One axle design has to serve both ends of a prosthetic knee's rear link, so 2,000 are needed a year. Measured from its middle, needle cups without inner rings, for an 8 mm shaft, run on it from 10.75 to 18.75 mm on each side. At the lower pivot the link is a solid foot 18.8 mm wide, bored 8 mm with a 0.3 mm lead-in at each end, and has an M5 set screw at the middle to stop the axle turning. At the upper pivot it has two cheeks, from 6.75 to 9.4 mm, bored 7.97 mm for a press fit. Other links pass 22 mm from the middle. At each end a snap ring, 0.7 mm thick and for a 7.6 mm groove, has to keep the axle in, outside a dust washer that reaches 19.3 mm. In a squat each lower cup takes 6.5 kN, and each upper cheek about 3.9 kN. The cups are greased, but sweat gets near the ends.

Needles roll straight on the axle, so it is bearing steel 100Cr6 at 60 HRC, ground to 7.99 mm. That runs in the cups, slides into the 8 mm foot and presses 0.02 mm tight into the cheeks. It is turned from bar, 42.8 mm long, which keeps 0.6 mm from the passing links.

At the lower pivot the load acts 5.65 mm outside the link's last support: 37 N m, or 730 MPa in the round section. A flat 0.5 mm deep with a 6 mm land takes the set screw. In the upper position that flat lies in the bare span between the cheeks, where about 26 N m bends it, so it runs out in 2 mm radii instead of sharp corners. Snap-ring grooves, 0.2 mm deep, lie 19.8 mm out, beyond the cups, where nothing bends. The ends are nickel plated against sweat.

The model, in CadQuery:

```python
"""Rear axle."""

import cadquery as cq

AXLE_D, JOURNAL_D = 8, 7.99  # nominal, and as ground
SNAP_GROOVE_D = 7.6
SNAP_GROOVE_W = 0.8
SNAP_X = 19.8
BOSS_X = 21.4
END_LEAD = 0.6
FLAT_DEPTH = 0.5
FLAT_W = 6
FLAT_R = 2  # the hardened axle is bent where its flat lies, so the flat runs out in a radius at both ends


def groove(floor_d, open_d, z, width):
    """The ring to cut for a groove centred on height z."""
    return (
        cq.Workplane("XY", origin=(0, 0, z - width / 2))
        .circle(open_d / 2)
        .circle(floor_d / 2)
        .extrude(width)
    )


axle = (
    cq.Workplane("XY")
    .cylinder(2 * BOSS_X, JOURNAL_D / 2)
    .faces("<Z or >Z")
    .chamfer(END_LEAD)
)
for z in (SNAP_X, -SNAP_X):
    axle = axle.cut(groove(SNAP_GROOVE_D, AXLE_D + 1, z, SNAP_GROOVE_W))

# flat for the set screw
flat = (
    cq.Workplane("XY")
    .box(AXLE_D, 2 * AXLE_D, FLAT_W + 2 * FLAT_R, centered=(False, True, True))
    .edges("|Y")
    .fillet(FLAT_R)
    .translate((AXLE_D / 2 - FLAT_DEPTH, 0, 0))
)

result = axle.cut(flat)
```
